A small geared motor swings a drip shield in and out under a sample head. This part holds the motor on a post. Datum: motor shaft, z 0 at the motor's front face, shaft upward.

- Motor: 26 across, centring boss 12, four M2.5 threads on a 14 mm square.
- Post: face at x −18, centred on y 14, M4 threads at z −12 and −24.
- The shield's arm turns above, with a 3 mm pin reaching down to z 0.5 at radius 22. Its travel must end at 9° and 72° from x.
- A reflective sensor looks up at the arm from (26.5, −15.5), fixed by two M2.5 screws 15 apart along x.
- A curved wall, radius 273.5 about (−92, −279), must be cleared.
- Stall torque 0.5 N m.
- 400 a year.

A level plate for the motor and an upright flange for the post make an angle, so I laser-cut it from 2.28 aluminium sheet and bend it once.

The plate has a 12.5 hole for the motor's boss and four 2.9 holes for its screws. The end stops cost no extra piece: a curved slot at radius 22 takes the arm's pin. It is 4.1 wide, so the 3 mm pin runs free along the sides and touches only at the ends, which give the 63° of travel. At stall the pin presses with 0.5 / 0.022 = 23 N, about 4 MPa on the slot's edge.

A 4 mm hole lets the sensor see the arm from below, with tapped M2.5 holes beside it, so the sensor needs no nuts. The flange runs down to z −30 and is 30 wide, with two 4.5 holes for the post's screws. The plate's outline stays outside the curved wall.

CAD program (OpenSCAD, mm):

```openscad
// Shield bracket. Holds the shield's motor; its curved slot stops the arm

$fn = 96;
eps = 0.01;

HEAVY = 2.28;
LIFT_Y = 293;
UPRIGHT = [8, 32];
UPRIGHTS_X = [-76, 70];
EYE_EARS = 15;
SHIELD_AT = [92, 279];
SHIELD_TURN = -18;
SHIELD_SWING = 63;
SHIELD_MOTOR_Z = 160;
STOP_R = 22;
BRACKET_SCREWS_Z = [136, 148];
GEAR_MOTOR = [26, 50, 14];  // diameter, length, hole spacing
SHIELD_EYE = [26.5, -15.5];  // the sensor sees the arm within 2 degrees of its rest
// clearance holes
CLEAR_2_5 = 2.9;
CLEAR_4 = 4.5;

face = UPRIGHTS_X[1] + UPRIGHT[0] / 2 - SHIELD_AT[0];
y = LIFT_Y - SHIELD_AT[1];

// Points along an arc from angle a up to, but without, angle b.
function arc(centre, r, a, b, n = 48) =
    [for (i = [0 : n - 1]) let (t = a + (b - a) * i / n) centre + r * [cos(t), sin(t)]];

// The section of a sheet t thick, bent down at the face; the inside radius is t.
module bent(t) {
    centre = [face + 2 * t, -t];
    polygon(concat(
        [[0, 0], [0, t]],
        arc(centre, 2 * t, 90, 180),
        [[face, -t], [face, -30], [face + t, -30]],
        arc(centre, t, 180, 90),
        [[face + 2 * t, 0]]
    ));
}

// A slot of width w with round ends, whose centre line runs from angle a to angle b.
module slot_arc(r, a, b, w) {
    polygon(concat(
        arc([0, 0], r + w / 2, a, b),
        arc(r * [cos(b), sin(b)], w / 2, b, b + 180),
        arc([0, 0], r - w / 2, b, a),
        arc(r * [cos(a), sin(a)], w / 2, a + 180, a + 360)
    ));
}

module plate() {
    offset(r = 3) offset(delta = -3)
        polygon([[-13, -14], [10, -21], [39, -21], [39, -10], [29, y], [14, y + 15], [-13, y + 15]]);
}

module plate_holes() {
    circle(6.25);
    for (i = [-1, 1], j = [-1, 1])
        translate([i, j] * GEAR_MOTOR[2] / 2) circle(d = CLEAR_2_5);
    translate(SHIELD_EYE) {
        circle(2);
        for (i = [-1, 1])
            translate([i * EYE_EARS / 2, 0]) circle(d = 2.5);
    }
    short = 0.5 / STOP_R * 180 / PI;  // the slot is wider than the pin, and its ends are the stops
    slot_arc(STOP_R, 90 + SHIELD_TURN - SHIELD_SWING + short, 90 + SHIELD_TURN - short, 4.1);
}

difference() {
    union() {
        translate([0, y, 0]) rotate([90, 0, 0])
            linear_extrude(30, center = true) bent(HEAVY);
        linear_extrude(HEAVY) plate();
    }
    translate([0, 0, -eps]) linear_extrude(HEAVY + 2 * eps) plate_holes();
    for (z = BRACKET_SCREWS_Z)
        translate([face - eps, y, z - SHIELD_MOTOR_Z]) rotate([0, 90, 0])
            cylinder(d = CLEAR_4, h = HEAVY + 2 * eps);
}
```
